- Guides a slide-in battery onto its plug inside a robot, and carries that plug. 2,000 a year.
- Datum: x from the pack's middle line, y from its plug end toward the rear door, z from the tops of four standoffs.
- Pack: 50 wide, 154 long, 100 high, 1.5 kg. Underneath, a relief 36 wide and 5 deep runs between two runners. Each side has a groove 4.4 wide and 3.5 deep, 12.5 above the bottom, open at the plug end. Round the plug's socket that end has a recess 43 wide, 12 high and 6.5 deep, centred 26 above the bottom.
- Standoffs: M4 at x = ±11, y = 21.5 and 118.5.
- Plug: body 24 wide, M3 at x = ±17, centred 26 above the pack's bottom, its flange facing y = −1.5. It floats 0.8 in the pack's socket and must take no side load.
- Rear panel at y = 146.5; a door there holds the pack in.
- Hard set-down: 11 g, about 160 N. The plug end must not lift.

Sheet folded into an open trough gives floor, guides and plug mount in one piece: 5052-H32, 1.5 thick, laser-cut.

The sides stand 50.5 apart, so the pack has 0.25 of play each way. That is less than the plug's 0.8, so the bay lines the pack up before the blades meet. Walls of 42 guide it without covering the pack.

At the front each side has a short flap turned inward, and the plug bridges the two. This leaves the middle open for its body and needs no separate bracket. Press-in M3 nuts sit in the flaps; their bodies and the screws' tips stand in the recess of the pack's end. Each flap reaches in to x = 12.2, so its inner edge lies 4.8 from the nut's middle, the least the nut needs. A flap that ended at x = 13 would leave only 4, 0.8 too little, and pressing the nut in could bulge the edge and weaken its hold. Beside the plug's body 0.2 stays free.

A 4 mm hole in each side, 14 up, takes a press-in pin that runs in the pack's groove and holds the plug end down.

The runners load the floor about 10 outside the screws. If only 20 mm of floor at each screw carries this, it sees 80 × 10.5/(40 × 1.5²/6) = 56 MPa. Screw heads disappear in the pack's relief.

The model, in build123d:

```python
"""Battery bay. About the battery's middle line, with the floor's underside at z = 0 and the pack's plug end at y = 3.5. The plug bridges two short flaps of its sides."""

from build123d import *

CLEAR = {3: 3.4, 4: 4.5, 5: 5.5}  # ISO 273, medium
CLINCH = {3: (4.2, 6.3, 1.5), 4: (5.4, 7.9, 2)}  # self-clinching nuts: shank, body, height
DECK_Z = 95
DECK_T = 1.5
BODY_HALF = 145
BODY_Y = 5
SKIN_T = 1.5
REAR_Y = BODY_Y + BODY_HALF
BATTERY_X, BATTERY, BATTERY_Y = -91, (50, 154, 100), 3.5
BAY_LIFT, BAY_WALL, BAY_FLAP, BAY_SCREWS = 16, 42, (12.2, 12), (11, (25, 122))  # the flaps' inner edges lie 4.8 from the middles of their nuts
BAY_PLAY, BAY_PIN, BAY_PIN_AT = 0.25, (4, 4.5), (25, 14)  # two pins run in the pack's grooves and hold it down
BAY_Z = DECK_Z - DECK_T + BAY_LIFT
BATTERY_Z = BAY_Z + SKIN_T
PLUG_Z = BATTERY_Z + 26
PLUG_PITCH = 34
SIDES = (-1, 1)
UP = (Align.CENTER, Align.CENTER, Align.MIN)


def front(y):
    """The plane at y whose sketch has x to the right and z up; it faces the front."""
    return Plane.XZ.offset(-y)


def outline(corners, plane=Plane.XY):
    """A face from corners (x, y) or (x, y, radius)."""
    if sum(a[0] * b[1] - a[1] * b[0] for a, b in zip(corners, corners[1:] + corners[:1])) < 0:
        corners = corners[::-1]
    radii = [c[2] if len(c) > 2 else 0 for c in corners]
    with BuildSketch(plane) as sketch:
        with BuildLine():
            if any(radii):
                FilletPolyline(*[c[:2] for c in corners], radius=radii, close=True)
            else:
                Polyline(*[c[:2] for c in corners], close=True)
        make_face()
    return sketch.sketch.face()


BAY_FEET = [(BATTERY_X + x * BAY_SCREWS[0], y) for x in SIDES for y in BAY_SCREWS[1]]
BAY_FRONT = BATTERY_Y - SKIN_T
BAY_HALF = BATTERY[0] / 2 + BAY_PLAY + SKIN_T

t, half, start, end, (inner, low) = SKIN_T, BAY_HALF, BAY_FRONT + 10, REAR_Y - 6, BAY_FLAP
with BuildPart() as bay:
    extrude(outline([(-half, BAY_WALL), (-half, 0, 2 * t), (half, 0, 2 * t), (half, BAY_WALL), (half - t, BAY_WALL), (half - t, t, t), (t - half, t, t), (t - half, BAY_WALL)], front(end)), end - start)
    fillet(bay.edges().filter_by(Axis.X).group_by(Axis.Y)[-1].group_by(Axis.Z)[-1], 6)
    for s in SIDES:
        flap = [(half, start, 0), (half, BAY_FRONT, 2 * t), (inner, BAY_FRONT, 0), (inner, BAY_FRONT + t, 0), (half - t, BAY_FRONT + t, t), (half - t, start, 0)]
        extrude(outline([(s * x, y, r) for x, y, r in flap], Plane.XY.offset(low)), BAY_WALL - low)
    with Locations([(x - BATTERY_X, y, 0) for x, y in BAY_FEET]):
        Cylinder(CLEAR[4] / 2, t, align=UP, mode=Mode.SUBTRACT)
    with BuildSketch(front(BAY_FRONT)), Locations((0, PLUG_Z - BAY_Z)), GridLocations(PLUG_PITCH, 0, 2, 1):
        Circle(CLINCH[3][0] / 2)
    extrude(amount=-t, mode=Mode.SUBTRACT)
    with BuildSketch(Plane.YZ), Locations(BAY_PIN_AT):
        Circle(BAY_PIN[0] / 2)
    extrude(amount=half, both=True, mode=Mode.SUBTRACT)

result = bay.part
```
